A factory cart reads radio tags in the floor through an opening in its steel base plate. The reader needs a support across that opening.

- Datum: the centre of the opening, at the base plate's top face.
- The opening is 112 mm square. Two M4 threads in the base lie 66 mm either side of the centre, on one line.
- The reader's body is 60 mm square with 5 mm corners and hangs down through the support. Its two ears rest on top, with M4 holes 42 mm either side of the centre on the same line.
- Its sensing face is 12 mm below the underside of its ears, and must hang 9 mm below the datum.
- Apart from the screws, no metal may come near the reader's sides, because it weakens the radio field.
- The reader weighs 130 g. Indoor use, slight shaking.
- 200 a year.

Metal is ruled out near the reader, so the support is a flat acetal plate. It doesn't disturb the field, and a laser cuts it complete from sheet.

The heights settle the thickness: 12 mm of reader below its ears, less the 9 mm wanted, leaves 3 mm.

At 148 mm long the plate overlaps the base by 18 mm at each end, enough to surround the M4 screws 66 mm from the centre. It is 80 wide. The window is 61 mm square, which gives the body 0.5 mm of play a side and leaves 9.5 mm of plate beside it.

Those two strips are the weak part. Under the reader's 1.3 N they sag by less than 0.3 mm, which the reading distance won't notice. All four holes are 4.5 mm, so the M4 screws pass freely.

The part in build123d (millimetres):

```python
"""Reader plate."""

from build123d import *

BRACKET_T = 3
READER = (60, 60, 30)
EAR_Y = 42
READER_PLATE = (80, 148)
READER_FOOT_Y = 66
CLEAR = {3: 3.4, 4: 4.5, 5: 5.5, 6: 6.6, 8: 9}
SIDES = (1, -1)

with BuildPart() as plate:
    with BuildSketch():
        RectangleRounded(*READER_PLATE, 8)
        RectangleRounded(READER[0] + 1, READER[1] + 1, 5, mode=Mode.SUBTRACT)
        with Locations(*[(0, s * y) for s in SIDES for y in (EAR_Y, READER_FOOT_Y)]):
            Circle(CLEAR[4] / 2, mode=Mode.SUBTRACT)
    extrude(amount=BRACKET_T)

result = plate.part
```
